- A large X on the plastic hood of a low lifting vehicle: its mark from above, and a shield where racks and tools may knock. 300 a year.
- Datum: the hood's middle; its flat top is z = 0.
- The hood is 850 × 896 mm, with 38 mm cut off each corner. Along each diagonal it falls away at 14° from 472 mm out.
- Between its corners the hood's top is hollowed at all four sides. Measured from the middle, the ends of each long side's hollow run straight from 350 mm out and 252 mm along to 423 mm out and 327 mm along; those of each short side's, from 368 mm out and 247 mm along to 446 mm out and 306 mm along.
- Four lifting heads, 90 mm across, stand on a 500 mm square, their load faces 35 mm up. The hood lifts off over them.
- The hood has 8 mm holes on the diagonals, 255 and 440 mm out, for fixing. Nothing may show on top.
- A plastic inlay lies in the middle: a cross along the diagonals, 48 mm wide, reaching 215 mm out.
- Indoors, wiped clean, colour to order.

The arms must follow the hood over its creases, so the X is one sheet with four bends. Aluminium 5052-H32 bends well and stays light; it is laser-cut, bent and powder coated. The sheet is 8 mm thick, well below the heads' 35 mm.

The arms are 144 mm wide. At each head a 93 mm hole clears it by 1.5 mm all round and leaves 25.5 mm of metal on either side.

The bends lie 474 mm out, just past the hood's creases, and drop 14°. Their inner radius is 14 mm, 1.75 times the thickness. The tips follow the hood's outer edge, 6 mm inside it. Beside the hollows in the long sides, though, arms of full width would stand 2.7 to 4.1 mm out over the plastic, where the edge can catch. So from 416 mm out to the tip that edge of each arm steps in by 10 mm, to 62 mm from the diagonal, and lies at least 4.9 mm inside the plastic. This also covers the play in the hood's 8 mm holes; a step of 5 mm would leave only 0.9 mm.

The cross-shaped opening leaves a 0.5 mm seam round the inlay. A square of 326 mm ties the arms together round it. No fixing hole breaks the top: the underside over the hood's holes is left plain for hidden fasteners.

The model, in CadQuery:

```python
"""X top. z = 0 lies on the hood."""

import math
import cadquery as cq


def sin(a):
    return math.sin(math.radians(a))


def cos(a):
    return math.cos(math.radians(a))


def tan(a):
    return math.tan(math.radians(a))


HALF_W, HALF_L, CORNER = 425, 448, 38
COLUMN = 250  # the four pins stand on a 500 square
COLLAR_D = 90
CREASE, CORNER_DROP = 472, 14  # the corners fall away from this far out along the diagonals
COLUMN_HOLE = COLLAR_D + 3
X_T, X_R, X_ARM, X_NOTCH, X_INSET, X_SHOULDER = 8, 14, 72, 163, 6, 312
X_SIDE, X_STEP = 62, 416  # beside the long sides' hollows: the edge's distance from the diagonal, and how far out it starts to step in
X_CREASE = CREASE + 2
INLAY_ARM, INLAY_REACH, SEAM = 24, 215, 0.5
QUARTERS = ((-1, -1), (1, -1), (1, 1), (-1, 1))


def quarters(x, y):
    return [(i * x, j * y) for i, j in QUARTERS]


def cross(reach, arm):
    bar = cq.Workplane("XY").rect(2 * reach, 2 * arm).extrude(X_T)
    return bar.rotate((0, 0, 0), (0, 0, 1), 45).union(bar.rotate((0, 0, 0), (0, 0, 1), -45))


def inner_x(grow):
    return cross(INLAY_REACH + grow, INLAY_ARM + grow).edges("|Z").fillet(5)


tangent = X_R * tan(CORNER_DROP / 2)
flat, start = X_CREASE - tangent, X_CREASE + tangent * cos(CORNER_DROP)
x, y, c = HALF_W - X_INSET, HALF_L - X_INSET, CORNER - X_INSET * (2 - math.sqrt(2))
tip = [(x, x - X_SIDE / cos(45)), (x, y - c), (x - c, y), (X_SHOULDER, y)]

# one arm's end with its dropped corner, along x; the long side's hollow is on the -y side
wing = (
    cq.Workplane("XY")
    .polyline([(X_STEP, -X_ARM), (X_STEP + X_ARM - X_SIDE, -X_SIDE), (flat, -X_SIDE), (flat, X_ARM), (X_STEP, X_ARM)])
    .close()
    .extrude(X_T)
)
root = (
    cq.Workplane("YZ", origin=(flat, -X_SIDE, 0))
    .rect(X_SIDE + X_ARM, X_T, centered=False)
    .revolve(CORNER_DROP, (0, -X_R, 0), (1, -X_R, 0))
)
outline = [
    (0, -X_SIDE),
    *[(((u + v) * cos(45) - start) / cos(CORNER_DROP), (v - u) * cos(45)) for u, v in tip],
    (0, X_ARM),
    (0, -X_SIDE),
]
leaf = (
    cq.Workplane(
        cq.Plane(
            origin=(start, 0, -tangent * sin(CORNER_DROP)),
            xDir=(cos(CORNER_DROP), 0, -sin(CORNER_DROP)),
            normal=(sin(CORNER_DROP), 0, cos(CORNER_DROP)),
        )
    )
    .placeSketch(cq.Sketch().polygon(outline).vertices("not <X").fillet(8))
    .extrude(X_T)
)
wing = wing.union(root).union(leaf)

wings = (
    wing.rotate((0, 0, 0), (0, 0, 1), 45)
    .mirror("YZ", union=True)
    .mirror("XZ", union=True)
)
column_holes = cq.Workplane("XY").pushPoints(quarters(COLUMN, COLUMN)).circle(COLUMN_HOLE / 2).extrude(X_T)
top = (
    cross(X_STEP, X_ARM)
    .union(cq.Workplane("XY").rect(2 * X_NOTCH, 2 * X_NOTCH).extrude(X_T))
    .cut(inner_x(SEAM))
    .cut(column_holes)
    .union(wings)
)

result = top
```
